- Holds up a saddle in which a welding cable lies, at the rear of a sliding arm.
- Datum: the centre of the rear face of the arm's end block, which is 32 mm high. The block has two M6 threads, 8 mm above and below the centre.
- The saddle's flat foot is 135 mm above the datum. Two M4 screws come down through it, 5 mm behind the block's face and 6 mm either side of the middle, and reach 10 mm below the foot.
- The cable lies about 182 mm above the datum and pulls with up to 20 N in any direction.
- The arm moves by hand. When it is fully forward, the block's rear face stops 1 mm behind the end of a control case, which spans 32 to 167 mm above the datum. The case's plugs then stand out past that face on one side, the nearest 23 mm from the middle. Nothing else limits the space behind the arm.
- 100 a year, in a welding shop.

The load is small, so the screws decide the section. The M4 threads go down into the top edge, 5 mm behind the block. A bar 10 mm thick puts them in its middle, with 3 mm of metal on each side. A width of 25 mm takes both threads at 12 mm spacing, and passes the nearest plug with 10 mm to spare.

The bar is 6061, milled square at both ends and 151 mm long: 135 mm to the saddle, plus 16 mm so that it ends level with the block's lower edge. Two 6.6 mm holes, 8 and 24 mm from the bottom, take the M6 screws.

The weakest section is at the upper hole, where 18.4 mm of width is left: 20 × 174 / 307 = 11 N/mm². Someone tugging the cable won't bend it.

The bar's front is flush with the block's face, so it clears the case by only 1 mm when the arm is fully forward. Fingers wrapped round the bar would be crushed there. That must change: a spacer 24 mm long, between the end block and what it stops against, leaves 1 + 24 = 25 mm, the usual least gap for a finger, and costs the arm 24 mm of its forward travel. The nearest plug can still pass 10 mm beside the bar, so the welder's instructions must also say: push the arm with a flat hand on the rear of its end block, on the side away from the plugs, never by the bar.

The M4 threads are 11.5 mm deep, so the screws clamp the saddle before they run out of thread.

The part in CadQuery (millimetres):

```python
"""Mast: x = 0 is its face against the block, x runs rearward, and z = 0 is its lower end, 16 mm below the datum."""

import cadquery as cq

PITCH = {2.5: 0.45, 3: 0.5, 4: 0.7, 5: 0.8, 6: 1.0, 8: 1.25, 10: 1.5}
TAP_DRILL = {2.5: 2.05, 3: 2.5, 4: 3.3, 5: 4.2, 6: 5.0, 8: 6.8, 10: 8.5}
CLEARANCE = {2.5: 2.9, 3: 3.4, 4: 4.5, 5: 5.5, 6: 6.6, 8: 9.0}
BLOCK_H = 32
MAST_T, MAST_W, MAST_L, MAST_BOLT = 10, 25, 151, 8
SADDLE_BOLT = 6


def tapped(d, depth):
    """Cutter for a blind tapped hole, its mouth at the origin and its tip down -Z."""
    r, core = d / 2, TAP_DRILL[d] / 2
    pilot_depth = depth + 2 * PITCH[d]
    outline = [(0, 0), (r, 0), (r, -depth), (core, -depth), (core, -pilot_depth), (0, -pilot_depth - 0.6 * core)]
    return cq.Workplane("XZ").polyline(outline).close().revolve(360, (0, 0), (0, 1))


MAST_SCREWS = (
    cq.Workplane("YZ")
    .pushPoints([(0, BLOCK_H / 2 + sz * MAST_BOLT) for sz in (-1, 1)])
    .circle(CLEARANCE[6] / 2)
    .extrude(MAST_T)
)

part = cq.Workplane("XY").box(MAST_T, MAST_W, MAST_L, centered=(False, True, False)).cut(MAST_SCREWS)

MAST_THREADS = tapped(4, 11.5)
for sy in (-1, 1):
    part = part.cut(MAST_THREADS.translate((MAST_T / 2, sy * SADDLE_BOLT, MAST_L)))

result = part
```
